A flat light panel hangs over a parts tray, carried in front of two upright columns. This arm holds one edge of it, on the right-hand column as one looks forward; the user slides it up and down by hand.

Datum: the column's axis, x forward, y away from the panel, z = 0 at the tops of the panel's spacers.
- Column: 28 mm across, passing right through.
- Two clamps grip the column, one above the arm and one below. Each has M5 screws at x = ±28, y = 0.
- Panel spacers: M3 threads at x = 101 and 391, y = −15.
- Cabinet: the arm slides past its front at x = −44, where screw heads at y = −3 stand out to x = −41.8, and past the side of its bay at y = −35, which reaches forward to x = 15.
- Load: half of a 2.3 kg panel, its middle 246 forward.
- The panel must hang level without a second column in front.
- Indoors, in plain view beside white cabinets.
- 200 a year.

The arm carries 11 N at 246 mm, 2.8 N m. Its own 0.94 kg adds 9.2 N at 153 mm, 1.4 N m. Under these 4.2 N m it mustn't droop. A channel folded from 2.66 mm DC01 steel does that, with its web upright and 89 mm deep at the column. The two clamps sit on its upper and lower flanges, so the moment becomes a pair of 4.2 / 0.089 = 47 N forces on the column.

Toward the tip the moment fades. The web tapers to 29 mm, and the lower flange ends 75 mm in front of the column. The upper flange runs the full 448 mm, since both panel spacers hang from it.

Both flanges have 29.4 mm holes, so the column passes with play and only the clamps locate the arm. Clinch nuts take the M5 screws, as the sheet is too thin for good threads.

Two windows lighten the web; it also has three 4.2 mm holes. Laser cutting makes all openings in one pass, before folding and powder coating.

The model, in OpenSCAD:

```openscad
// Light bracket far. Here x runs to the rear and z up; the column's axis is at x = 495, y = 175, and the spacers' tops are at z = 1020.

$fn = 96;
eps = 0.01;

BOTH = [-1, 1];
G12 = 2.66;
CLEAR_3 = 3.4;
CLINCH_NUT_5 = 6.4;  // shank

MODULE_HALF = 200;
COLUMN_X = 495;
COLUMN_Y = 175;
COLUMN_D = 28;
COLUMN_SCREWS = [for (k = BOTH) [COLUMN_X + k * 28, COLUMN_Y]];
CAMERA_X = 249;
LIGHT_TOP = 1005;
LIGHT_DROP = 15;
LIGHT_HANGERS = [for (i = BOTH) [CAMERA_X + i * 290 / 2, 320 / 2]];
BRACKET_X = [88, 536];
BRACKET_KNEE = 420;
BRACKET_Z = 934;
BRACKET_TIP_Z = 994;
BRACKET_EDGE = 152;
BRACKET_TOP = LIGHT_TOP + LIGHT_DROP + G12;

// Extrudes a profile in x and z from y towards the near side.
module side(y, depth) {
    translate([0, y, 0]) rotate([90, 0, 0]) linear_extrude(depth) children();
}

module holes(d, points, z, depth) {
    for (p = points) translate([p[0], p[1], z]) cylinder(d = d, h = depth);
}

// Rounds the outer corners of a profile.
module rounded(r) {
    offset(r = r) offset(delta = -r) children();
}

// Folded sheet, seen along x: bends have the inner radius G12.
module channel_profile() {
    height = BRACKET_TOP - BRACKET_Z;
    width = MODULE_HALF - BRACKET_EDGE;
    intersection() {
        translate([BRACKET_EDGE, BRACKET_Z]) square([width, height]);
        difference() {
            rounded(2 * G12)
                translate([BRACKET_EDGE - 20, BRACKET_Z]) square([width + 20, height]);
            rounded(G12)
                translate([BRACKET_EDGE - 20, BRACKET_Z + G12])
                    square([width + 20 - G12, height - 2 * G12]);
        }
    }
}

module web_openings() {
    rounded(4.5) polygon([[219, 1003], [219, 992.5], [412, 956], [412, 1003]]);
    translate([483.5, 978.5]) rounded(7) square([45, 49], center = true);
    for (p = [[168, 1004], [438, 999], [438, 969]]) translate(p) circle(2.1);
}

module light_bracket_far() {
    x0 = BRACKET_X[0];
    x1 = BRACKET_X[1];
    y = MODULE_HALF;
    difference() {
        translate([x0, 0, 0]) rotate([90, 0, 90]) linear_extrude(x1 - x0) channel_profile();

        // Sloping lower edge
        side(y + eps, 60 + eps)
            polygon([
                [x0, BRACKET_TIP_Z],
                [x0 - eps, BRACKET_TIP_Z],
                [x0 - eps, BRACKET_Z - eps],
                [BRACKET_KNEE, BRACKET_Z - eps],
                [BRACKET_KNEE, BRACKET_Z + 2 * G12 + 0.2]
            ]);

        side(y + eps, G12 + 2 * eps) web_openings();

        // Column and its clinch nuts, through both flanges
        holes(COLUMN_D + 1.4, [[COLUMN_X, COLUMN_Y]], BRACKET_Z - eps, 100);
        holes(CLINCH_NUT_5, COLUMN_SCREWS, BRACKET_Z - eps, 100);

        // Light hangers, through the top flange
        holes(CLEAR_3, LIGHT_HANGERS, BRACKET_TOP - G12 - eps, G12 + 2 * eps);
    }
}

light_bracket_far();
```
